One crank must swing the legs on both sides of a toy at once. This part carries its motion past the motor.

Datum: the crank's axis; x to the rear.
- Crank pin 3.4 mm across, throw 2.6.
- Guide posts 4.4 across at x -9.5 and 51, and one 6 across at x 20.3, all on the midplane. The front one's rear side is a flat 3.8 wide, 2.2 behind its axis, whose corners stand out past the round. A washer above the rear one can hold the part down.
- Leg arms: pins 3.4 across at x 57.5, y ±10. Each swings on a 15 mm radius about a pivot further out, so it also shifts 0.2 sideways.
- Motor standing through the plane at x 34: 15.4 long, 20.4 wide.
- A second crank pin at x 12.5, 2.6 across with a throw of 1.9, passes through and must not be touched.
- Free height 2.3 mm between the shoulders below and another slide above.
- 10 N at the crank, at worst all taken by one leg arm; two strokes a second.
- 200,000 a year.

With 2.3 mm of height and a motor in the way, the part becomes a flat frame 2 mm thick that surrounds the motor. Acetal slides well on plastic posts and pins, and one shot forms all the openings.

The crank works in a cross slot 3.6 mm wide, so only its fore-and-aft motion passes on, ±2.6 mm. The two outer posts guide the plate in slots 4.7 mm wide. They stand 60.5 mm apart. If one leg is held, 10 N acts at 10 mm off the middle, and the crank pin pushes from up to 2.6 mm on the other side. That is met by only 126/60.5 = 2.1 N at each post. The front slot ends square at the rear, to pass the corners of its post.

The motor window is 21.4 × 21.2 mm, which leaves 0.4 mm on the motor's width each side and 0.4 mm beyond each end of the stroke. A wider slot clears the middle post and the other crank pin. The arm pins' slots are 1 mm longer than wide, for their arc.

The bars beside the guide slots and the motor are about 2.4 mm wide or more. The narrowest web, between the motor window and the rear guide slot, is about 1.2 mm. Guide and pin slots are chamfered 0.3 mm, so the plate drops over its pins easily.

The model, in build123d:

```python
"""Leg slider. The crank moves it to and fro round the motor, and it swings both sides' legs.

The origin lies on the second crank's axis, 12.5 behind the first one's, and 45 below the plate's underside.
"""

from build123d import *

PLAY = 0.2  # between mouldings that run on each other
SEAT = 0.1  # shifts the arm pins' slots outward, to the middle of the pins' arc
LEAD_IN = 0.3
PIVOT_X = 45
PIVOT_Y = 25
ROCKER_ARM = 15
MODULE = 0.5
MOTOR_TEETH = 9
FIRST_TEETH = 32
FIRST_PINION_TEETH = 9
SPINDLE_TEETH = 36
PINION_TEETH = 10
CLUTCH_TEETH = 40
FIRST_X = MODULE * (FIRST_PINION_TEETH + SPINDLE_TEETH) / 2
MOTOR_X = FIRST_X + MODULE * (MOTOR_TEETH + FIRST_TEETH) / 2
CRANK_X = -MODULE * (PINION_TEETH + CLUTCH_TEETH) / 2
PIN_D = 3.4
CAM_PIN_D = 2.6
CRANK_THROW = 2.6
CAM_THROW = 1.9
SLIDER_Z = 45
SLIDER_T = 2
SLIDER_BAR = 2.4
GUIDE_XS = (-22, 7.8, 38.5)  # the guide posts; this slide runs on the outer two
POST_D = 4.4
GUIDE_W, SLOT_W = POST_D + 0.3, PIN_D + PLAY
MOTOR_D = 20.4
MOTOR_FLATS = 15.4


def both(x, y):
    """A place and its mirror image."""
    return [(x, y), (x, -y)]


front, middle, rear = GUIDE_XS
run, pins = 2 * CRANK_THROW + 0.4, PIVOT_Y - ROCKER_ARM
window_l, window_w = MOTOR_FLATS + run + 0.4, MOTOR_D + 0.8
nose, yoke, frame = GUIDE_W / 2 + SLIDER_BAR, run / 2 + SLOT_W / 2 + SLIDER_BAR, window_w / 2 + SLIDER_BAR
half = [(front - run / 2 - nose, nose), (CRANK_X - 7, nose), (CRANK_X - 4, yoke), (middle - 6, yoke), (middle + 1, frame), (PIVOT_X + SLOT_W / 2 + SLIDER_BAR, frame + 1)]
with BuildPart() as slider:
    with BuildSketch(Plane.XY.offset(SLIDER_Z)) as plan:
        Polygon(*[(x, -y) for x, y in half], *half[::-1], align=None)
        fillet(plan.vertices(), 3)
        with Locations((front, 0), (rear, 0)):
            SlotCenterToCenter(run, GUIDE_W, mode=Mode.SUBTRACT)
        with Locations((front, 0)):
            RectangleRounded(run / 2 + GUIDE_W / 2, GUIDE_W, 0.4, align=(Align.MIN, Align.CENTER), mode=Mode.SUBTRACT)
        with Locations((CRANK_X, 0)):
            SlotCenterToCenter(run, SLOT_W, rotation=90, mode=Mode.SUBTRACT)
        with Locations(*both(PIVOT_X, pins + SEAT)):
            SlotCenterToCenter(1, SLOT_W, rotation=90, mode=Mode.SUBTRACT)
        with Locations((MOTOR_X, 0)):
            RectangleRounded(window_l, window_w, 3, mode=Mode.SUBTRACT)
        SlotCenterPoint((middle - run / 2, 0), (-run / 2, 0), 2 * CAM_THROW + CAM_PIN_D + 0.6, mode=Mode.SUBTRACT)  # clears the cam's pin and the middle post
    extrude(amount=SLIDER_T)
    slots = [wire for wire in slider.faces().sort_by(Axis.Z)[0].inner_wires() if min(wire.bounding_box().size.X, wire.bounding_box().size.Y) < GUIDE_W + 0.1]
    chamfer([edge for wire in slots for edge in wire.edges()], LEAD_IN)

result = slider.part
```
